Where a robot's harness leaves a casting at right angles, it needs a hold that stands up from the surface. Design that hold; 2,400 are needed a year.

Measure from the midpoint between two M6 threads, 30 mm apart, in a flat pad. The smallest pad reaches 12 mm in front of the threads, 14 mm behind them and 26 mm to each side.

- The harness axis passes about 60 mm in front of the threads and is gripped 65 mm above the pad. It mostly runs square to the pad.
- The grip is a bought rubber-lined clamp, 16 mm wide, with an M6 thread in its foot. Its centre lies 22 to 27 mm from the foot, depending on size.
- The clamp pulls with up to 30 N toward or away from the threads.
- Oil mist is present, and bare cable jackets lie close by.
- One bracket in three is mounted turned over, with the smallest clamp. Its tongue then reaches into the casting, inside a pipe of 60 mm bore that turns about an axis 54 mm in front of the threads.

The clamp's foot must face forward, about 26 mm short of the harness axis. That puts an upright face 34 mm in front of the threads, so the part is an L: a foot on the pad and a tongue standing up from it. One bend in 3 mm DC01 sheet makes it, with an inner radius of 3 mm.

The foot is 48 mm wide at the screws, which stays on the pad, and tapers to a tongue as wide as the clamp, 16 mm. The tongue is 80 mm high and has its 6.6 mm hole at 65 mm.

At the bend, 30 N x 62 mm on 16 x 3 mm gives 78 MPa, so no rib or gusset is needed. The blank is laser-cut, bent, then tumbled so that no edge cuts a jacket, and painted.

Inside the turning pipe, a cap screw would not clear safely. The back of the tongue lies 54 - 31 = 23 mm from the pipe's axis, and a cap screw's 6 mm head would bring that to 29 mm, with its rim only 0.7 mm from the bore. A bend 1° out moves the head 1.1 mm, and it would rub. So the clamp is held by a button head screw, ISO 7380-1 M6x10, whose head is 3.3 mm high and leaves over 3 mm, or 2 mm with the bend 1° out. All the brackets take this screw, so that no cap screw gets into the pipe by mistake.

The model, in CadQuery:

```python
"""Cable bracket."""

import cadquery as cq

CLEARANCE = {4: 4.5, 5: 5.5, 6: 6.6, 8: 9, 10: 11, 12: 13.5, 16: 17.5}
SHEET = 3
BRACKET_REACH, BRACKET_LEG, BRACKET_HOLD, STAND_OFF = 60, 80, 65, 26
TONGUE = 16
CLAMP_FOOT = 6  # a button head, ISO 7380-1: a cap screw's could rub in the turning pipe
BRACKET_SCREWS = [(0, -15), (0, 15)]


def mirrored(corners):
    return [(u, -v) for u, v in corners]


def bracket_blank(length, leg):
    half = [(-10, -24), (10, -24), (leg - 14, -TONGUE / 2), (length, -TONGUE / 2)]
    corners = half + mirrored(half)[::-1]
    return cq.Sketch().polygon([*corners, corners[0]]).vertices("not >X").fillet(5)


reach = BRACKET_REACH

leg = reach - STAND_OFF
bend = 2 * SHEET

upright = (
    cq.Workplane("XZ")
    .moveTo(10, 0)
    .lineTo(leg - bend, 0)
    .tangentArcPoint((leg, bend), relative=False)
    .lineTo(leg, BRACKET_LEG)
    .lineTo(leg - SHEET, BRACKET_LEG)
    .lineTo(leg - SHEET, bend)
    .tangentArcPoint((leg - bend, SHEET), relative=False)
    .lineTo(10, SHEET)
    .close()
    .extrude(TONGUE / 2, both=True)
)

foot = cq.Workplane("XY").placeSketch(bracket_blank(leg - bend, leg)).extrude(SHEET)
screw_holes = cq.Workplane("XY").pushPoints(BRACKET_SCREWS).circle(CLEARANCE[6] / 2).extrude(SHEET)

clamp_hole = (
    cq.Workplane("YZ", origin=(leg - SHEET, 0, BRACKET_HOLD))
    .circle(CLEARANCE[CLAMP_FOOT] / 2)
    .extrude(SHEET)
)

result = upright.union(foot).cut(screw_holes).cut(clamp_hole)
```
